- Last gear of a push-rod's reduction; it turns the lead screw.
- Datum: a ball bearing's inner ring, 8 mm bore, whose face is at z = 0. The next pinion's face is at z = 10.8. A nut clamps this whole stack on the screw's 6 mm shaft.
- The shaft has a 2 × 2 × 6 mm key, sunk 1.2 mm, centred at z = 5.4.
- Driven by a bronze pinion: 14 teeth, module 0.8, 20°, profile shift +0.3, 18.8 mm away, 6.5 mm wide, from z = 4.65 to 11.15.
- On the pinion's axis a wheel 26.7 mm across turns between z = 0.5 and 4.95.
- Torque up to 0.51 N m either way, 795 rpm, greased.
- 360 pieces a year.

The key decides the material. At 0.51 N m it presses with about 150 N on 0.8 × 4 mm of keyway, or 47 MPa. C45 steel takes that; a plastic hub would creep.

The centre distance gives 33 teeth, and the shift of −0.3 answers the pinion's +0.3. The teeth are 5 mm wide and sit at the far end of the stack, from z = 5.8 to 10.8. That keeps them 0.85 mm clear of the wheel that overlaps them.

A hub fills the rest, 5.8 mm, up to the bearing, so the nut's clamping force passes straight through. It is 10 mm in diameter: the wheel's teeth come within 5.4 mm of the axis, and the hub must still reach past the ring's 8 mm bore. The keyway leaves 1 mm of hub above it.

The gear is turned and hobbed, and the keyway is broached through.

The model, in build123d:

```python
"""Output gear. Here z = 0 is the toothed end and z points to the bearing, whose ring the hub meets at z = 10.8: the brief's z is 10.8 less this one."""

import math
from build123d import *

LEAD_IN = 0.5
PIN_EDGE = 0.3
COVER_Z = 35
COVER_H = 14.5
CASE_H = 35.5
GASKET_T = 0.5
CASE_Z = COVER_Z + COVER_H + GASKET_T
MOTOR_PLATE_Z = CASE_Z + CASE_H + GASKET_T
MODULE, SHIFT, BACKLASH = 0.8, 0.3, 0.06
OUTPUT_TEETH = 33
OUTPUT_W, OUTPUT_HUB_D, OUTPUT_BORE = 5, 10, 6
KEY_W = 2
KEYWAY_TO = 4
OUTPUT_Z = 75.2
OUTPUT_HUB_L = MOTOR_PLATE_Z - OUTPUT_Z - OUTPUT_W
SIDES = (-1, 1)


def polar(radius, angle, aside=0.0):
    a = math.radians(angle)
    return radius * math.cos(a) - aside * math.sin(a), radius * math.sin(a) + aside * math.cos(a)


def turned(*profile):
    """The half section of a round piece, from (diameter, z) corners."""
    with BuildSketch(Plane.XZ) as half:
        Polygon(*[(d / 2, z) for d, z in profile], align=None)
    return half.sketch


def tip_diameter(teeth, shift):
    return MODULE * (teeth + 2 + 2 * shift)


def gear_outline(teeth, shift):
    """Involute teeth of 20 degrees, the first on the x axis."""
    pressure, pitch = math.radians(20), MODULE * teeth / 2
    base, tip = pitch * math.cos(pressure), tip_diameter(teeth, shift) / 2
    root = tip - 2.25 * MODULE
    thick = MODULE * (math.pi / 2 + 2 * shift * math.tan(pressure)) - BACKLASH

    def half(radius):
        roll = math.acos(min(base / radius, 1))
        return math.degrees(thick / (2 * pitch) + math.tan(pressure) - pressure - math.tan(roll) + roll)

    flank = (base, (base + tip) / 2, tip)
    with BuildSketch() as tooth:
        with BuildLine():
            for s in SIDES:
                ThreePointArc(*[polar(r, s * half(r)) for r in flank])
            ThreePointArc(*[polar(tip, s * half(tip)) for s in (-1, 0, 1)])
            Polyline(polar(base, half(base)), polar(root - 0.5, half(base)), polar(root - 0.5, -half(base)), polar(base, -half(base)))
        make_face()
    with BuildSketch() as outline:
        Circle(root)
        with PolarLocations(0, teeth):
            add(tooth.sketch)
    return outline.sketch


def bore_profile(d, z0, z1, lead=LEAD_IN):
    """A bore with a lead-in at both mouths, from the top down."""
    return (d + 2 * lead, z1), (d, z1 - lead), (d, z0 + lead), (d + 2 * lead, z0)


def gear(teeth, shift, width, bore, hub_d=0, hub_l=0):
    """Teeth from z = 0 to width; a hub stands above them."""
    with BuildPart() as wheel:
        extrude(gear_outline(teeth, shift), width)
        if hub_l:
            top = width + hub_l
            revolve(turned((0, width), (hub_d, width), (hub_d, top - PIN_EDGE), (hub_d - 2 * PIN_EDGE, top), (0, top)))
        revolve(turned((0, 0), (0, width + hub_l), *bore_profile(bore, 0, width + hub_l, PIN_EDGE)), mode=Mode.SUBTRACT)
    return wheel.part


with BuildPart() as wheel:
    add(gear(OUTPUT_TEETH, -SHIFT, OUTPUT_W, OUTPUT_BORE, OUTPUT_HUB_D, OUTPUT_HUB_L))
    Box(KEYWAY_TO, KEY_W, OUTPUT_W + OUTPUT_HUB_L, align=(Align.MIN, Align.CENTER, Align.MIN), mode=Mode.SUBTRACT)

result = wheel.part
```
